A servo tilts a drone's water lance through a toothed sector: module 1, 72 teeth, 20° pressure angle, aluminium. We want a 4:1 reduction at a centre distance of 45 mm. Please design the driving gear.

Along its axis, from the housing's middle plane: the servo's shoulder is at 3 mm, and its 25-tooth spline, 5.9 mm over the tips, runs from there to 8 mm. The sector lies from 12 to 18 mm. A plain bush of 8.02 mm bore has its flange face at 21 mm and ends at 26 mm. Nothing else may hold the gear endways.

The servo stalls at 5.5 N m, and the lance can be driven against its stop. Water drips through the housing. 200 a year.

Four to one on 72 teeth means 18 teeth, pitch diameter 18 mm. At stall the tooth force is 5.5 N m / 9 mm = 611 N. On the sector's 6 mm width that is about 330 MPa at the tooth's root, so I use 420 stainless, hardened, which also withstands the water.

The teeth run from 11 to 19 mm, 1 mm past the sector on each side, and are 0.1 mm thin for backlash. A 14 mm hub reaches back to the servo's shoulder at 3 mm and takes the whole spline.

Beyond the teeth a 12 mm shoulder ends at 20.9 mm, 0.1 mm short of the bush's flange, so shoulder and servo keep the gear in place. A 7.94 mm journal runs on to 27 mm.

The blank is turned and hobbed. The spline goes right through, so it can be broached before hardening; grinding follows.

The part in build123d (millimetres):

```python
"""Tilt pinion."""

import math
from functools import cache
from build123d import *

LEAD_IN = 0.5
UP = (0, 0, 1)


def steps(*lands, edge=LEAD_IN, inside=False):
    """A turned outline [(along, diameter)] from lands (from, to, diameter), with its outer corners chamfered."""
    way, points = -1 if inside else 1, []
    for k, (start, end, d) in enumerate(lands):
        for at, inward, other in ((start, 1, k - 1), (end, -1, k + 1)):
            drop = way * (d - lands[other][2]) / 2 if 0 <= other < len(lands) else edge
            c = min(edge, drop)
            points += [(at, d - way * 2 * c), (at + inward * c, d)][::inward] if c > 0 else [(at, d)]
    return [p for k, p in enumerate(points) if k == 0 or math.dist(p, points[k - 1]) > 1e-6]


MODULE = 1
PINION_TEETH = 18
BACKLASH = 0.1
SPLINE_TEETH = 25
SPLINE_D = 5.9
SPLINE_ROOT = 5.4
PINION_Y, PINION_HUB_D = (3, 11, 19), 14
TRUNNION_D = 8
TRUNNION_SHOULDER_D = 12
TRUNNION_SHOULDER = 20.9
TRUNNION_END = 27
JOURNAL_PLAY = 0.06


def lathe(outside, inside=None, axis=Axis.Z, grooves=()):
    """Revolves a turned outline, less its grooves (from, to, diameter)."""
    inside = inside or [(outside[0][0], 0), (outside[-1][0], 0)]
    flip = (lambda s, d: (s, d / 2)) if axis == Axis.X else (lambda s, d: (d / 2, s))
    with BuildSketch(Plane.XZ) as section:
        Polygon(*[flip(*p) for p in outside + inside[::-1]], align=None)
        for start, end, d in grooves:
            Polygon(flip(start, d), flip(end, d), flip(end, d + 20), flip(start, d + 20), align=None, mode=Mode.SUBTRACT)
    revolve(section.sketch, axis)


def gear_outline(teeth):
    """Involute teeth of 20 degrees, with a tooth on +x."""
    pitch_r = MODULE * teeth / 2
    base_r, tip_r, root_r = pitch_r * math.cos(math.radians(20)), pitch_r + MODULE, pitch_r - 1.25 * MODULE
    involute = lambda r: math.tan(math.acos(min(base_r / r, 1))) - math.acos(min(base_r / r, 1))
    half = lambda r: (math.pi * MODULE / 2 - BACKLASH) / (2 * pitch_r) + involute(pitch_r) - involute(r)
    polar = lambda r, a: (r * math.cos(a), r * math.sin(a), 0)
    radii, edges = [root_r + (tip_r - root_r) * k / 6 for k in range(7)], []
    for k in range(teeth):
        a, step = k * 2 * math.pi / teeth, 2 * math.pi / teeth
        edges += [Edge.make_spline([Vector(polar(r, a - half(r))) for r in radii]),
                  Edge.make_three_point_arc(polar(tip_r, a - half(tip_r)), polar(tip_r, a), polar(tip_r, a + half(tip_r))),
                  Edge.make_spline([Vector(polar(r, a + half(r))) for r in radii[::-1]]),
                  Edge.make_three_point_arc(polar(root_r, a + half(root_r)), polar(root_r, a + step / 2), polar(root_r, a + step - half(root_r)))]
    return Face(Wire(edges))


def pinion_outline(journal):
    return steps((*PINION_Y[:2], PINION_HUB_D), (*PINION_Y[1:], MODULE * (PINION_TEETH + 2)), (PINION_Y[2], TRUNNION_SHOULDER, TRUNNION_SHOULDER_D), (TRUNNION_SHOULDER, TRUNNION_END, journal), edge=0.3)


def spline_corners(grow=0):
    radii = [(SPLINE_D, SPLINE_ROOT)[k % 2] / 2 + grow for k in range(2 * SPLINE_TEETH)]
    return [(r * math.cos(math.pi * k / SPLINE_TEETH), r * math.sin(math.pi * k / SPLINE_TEETH)) for k, r in enumerate(radii)]


@cache
def make_tilt_pinion():
    """Its hub sits on the servo's spline, and its journal runs in the plain bush, whose flange keeps it there."""
    with BuildPart() as pinion:
        lathe(pinion_outline(TRUNNION_D - JOURNAL_PLAY))
        extrude(gear_outline(PINION_TEETH), TRUNNION_END, dir=UP, mode=Mode.INTERSECT)
        with BuildSketch():
            Polygon(*spline_corners(), align=None)
        extrude(amount=TRUNNION_END, mode=Mode.SUBTRACT)
    return pinion.part


result = make_tilt_pinion()
```
